A safety laser scanner, 80 mm wide and deep and 95 mm high, looks out through an 88 × 103 mm window in the side wall of a mobile robot; this part holds it and closes the gap beside and below it against fingers, chips and wheel dust. From the middle of the scanner's back, at its foot, its M5 threads lie 28 mm to either side at 42 and 72 mm up, its two 14 mm plugs 12 mm to either side at 85 mm up, and the wall's inner face 12.5 mm forward, with the window starting 4 mm below the foot. Behind it a drive wheel's face comes within 6 mm of the scanner's back, and reaches 35 mm above the foot at the top of its travel; 100 a year.

Only 6 mm separates scanner and wheel, so the back must be thin sheet. At 2.5 mm it leaves 3.5 mm of air. The lower screws sit at 42 mm, so their heads stay above the wheel's highest point.

I cut one S235 blank by laser and bend it to a shallow channel: a back, two cheeks and a floor, each reaching forward to the wall. The floor is what stops dust thrown up by the wheel. Bare sheet wouldn't stop all of it: the bend reliefs leave both lower corners open, each with a slot 5.3 mm wide between floor and cheek, 15 mm long from the back to the wall. So I have both filled with polyurethane sealant, flush with the back so that it stays clear of the wheel. That is done after coating, as the oven would spoil the sealant, and before wheel and scanner go in, while the corners can still be reached. Steel lets it be welded behind the window, which also stiffens the cut-out wall.

The cheeks' inner faces are 90.5 mm apart, just wider than the window, so they don't show inside it and leave 5 mm beside the scanner. The back runs from 15 mm below the foot to 105 mm above, past both edges of the window.

Four 5.5 mm holes take the scanner's screws, and two 18 mm holes let its plugs through. The bracket is powder coated with the chassis.

The model, in build123d:

```python
"""Side bracket."""

import functools
from build123d import *

UP = (0, 0, 1)
SIDES = (1, -1)
QUARTERS = [(1, 1), (1, -1), (-1, 1), (-1, -1)]
CORNER_Y = 280
SIDE_SCANNER_Y = 370
SIDE_SCANNER_Z = 175
WALL_T = 2.5
WALL_R = 65
WALL_Y = CORNER_Y + WALL_R
SCANNER_X, SCANNER_Z, SCANNER, SCANNER_SCREWS = 640, 150, (80, 80, 95), (56, 30)
SCANNER_PLUG_Y = 12
SCANNER_PLUG_Z = 235
SCANNER_SCREW_Z = 207
SCANNER_PLUG_HOLE = 18
SCANNER_PLAY = 4
SIDE_BRACKET_Z = (160, 280)
CLEAR = {3: 3.4, 4: 4.5, 5: 5.5, 6: 6.6, 8: 9, 10: 11, 12: 13}


def grid_of(pitch, centre=(0, 0)):
    return [(centre[0] + sx * pitch[0] / 2, centre[1] + sy * pitch[1] / 2) for sx, sy in QUARTERS]


def facing(point, way):
    """The place at a point whose z points one way."""
    return Plane(point, z_dir=way).location


def cross_holes(d, length, at, way):
    with Locations(*[facing(point, way) for point in at]):
        Cylinder(d / 2, length, mode=Mode.SUBTRACT)


def sheet_section(line, t, r):
    """The section of a bent sheet, from the corners of its middle line, its thickness and the inner radius."""
    points = [Vector(p) for p in line]
    ways = [(b - a).normalized() for a, b in zip(points, points[1:])]
    turns = list(zip([ways[0], *ways], [*ways, ways[-1]]))
    mitres = [Vector(0, 0, 1).cross(a + b) * (t / 2 / (1 + a.dot(b))) for a, b in turns]
    with BuildSketch() as section:
        Polygon(*[p - m for p, m in zip(points, mitres)], *[p + m for p, m in zip(points, mitres)][::-1], align=None)
        for p, m, (a, b) in list(zip(points, mitres, turns))[1:-1]:
            inward = m if a.cross(b).Z > 0 else -m
            fillet(section.vertices().sort_by_distance(p + inward)[0], r)
            fillet(section.vertices().sort_by_distance(p - inward)[0], r + t)
    return section.sketch


SCANNER_BACK = SCANNER_X - SCANNER[0] / 2
SCANNER_HOLES = grid_of(SCANNER_SCREWS, (0, SCANNER_SCREW_Z))
SCANNER_PLUGS = [(SCANNER_BACK, side * SCANNER_PLUG_Y, SCANNER_PLUG_Z) for side in SIDES]  # Ethernet; supply and stop circuit


@functools.cache
def make_side_bracket():
    """A channel that is welded behind a side wall's window, with a floor against the wheel's dust. Sealant fills its two lower corners after coating, flush with the back. Its x points out through the window and its z up; the middle of the scanner's back, at its foot, lies at (600, 0, 150)."""
    t, (low, high) = WALL_T, (z - SIDE_SCANNER_Z + SCANNER_Z for z in SIDE_BRACKET_Z)
    x, y, wall_x = SCANNER_BACK - t / 2, SCANNER[1] / 2 + SCANNER_PLAY + t, SCANNER_X - SIDE_SCANNER_Y + WALL_Y - t
    with BuildPart() as bracket:
        extrude(Plane.XY.offset(low + 2.5 * t) * sheet_section([(wall_x, y), (x, y), (x, -y), (wall_x, -y)], t, t), high - low - 2.5 * t, dir=UP)
        extrude(Plane.XZ * sheet_section([(x, high), (x, low + t / 2), (wall_x, low + t / 2)], t, t), y - 2 * t, both=True)
        cross_holes(CLEAR[5], 10, [(SCANNER_BACK, y, z) for y, z in SCANNER_HOLES], (1, 0, 0))
        cross_holes(SCANNER_PLUG_HOLE, 10, SCANNER_PLUGS, (1, 0, 0))
    return bracket.part


result = make_side_bracket()
```
